Inside a lift cylinder, a 40 mm plunger runs in a 50 mm steel bore. Something must be fixed to the plunger's lower end to stop it at full stroke and keep that end centred. You may use the M12 thread there, 24 deep.

The bore's floor and the gland's nose are 1,466 apart, and the stroke must be 1,450. The nose is a flat ring, 40.1 inside and 46.9 outside. The floor has a shallow recess, 36 across, through which oil comes in under the lowered plunger.

Oil fills the space round the plunger and must get past as it rises at 60 mm/s. At 16 MPa relief pressure the plunger pushes with 20 kN against the stop. Two cylinders per truck, 300 pieces a year, no access once built.

The stroke sets the length: 1,466 - 1,450 = 16 mm. The outside is 49, which leaves a gap of about 78 mm² to the bore. At 60 mm/s the oil from round the plunger passes it at about 0.55 m/s, so it hardly brakes the lift.

At the top the ring meets the gland on a land 3.4 wide, about 470 mm², which makes 43 MPa at relief. Phosphor bronze takes that, and it can rub along the steel bore without scoring it.

An M12 countersunk screw holds the ring. Its head lies over the floor's recess and is sunk flush, so that it leaves the recess's whole depth to the oil; the cone is 6.7 deep and leaves over 9 mm of straight hole. The lower outer edge is chamfered by 1 mm. The upper edge stays square.

Everything is round about one axis, so the ring is turned and drilled from bar.

CAD program (FreeCAD, mm):

```python
"""Stop ring. Ends the stroke at the gland; the oil passes round it."""

import FreeCAD as App
import Part
from FreeCAD import Vector

RING_L = 16


def profile(*points):
    """Half section (radius, z) of a turned piece."""
    corners = [Vector(r, 0, z) for r, z in points]
    return Part.Face(Part.makePolygon(corners + corners[:1]))


part = profile(
    (13.44, 0), (23.5, 0), (24.5, 1), (24.5, RING_L), (6.75, RING_L), (6.75, 6.69)
).revolve(Vector(0, 0, 0), Vector(0, 0, 1), 360)

result = part
Part.show(result)
```
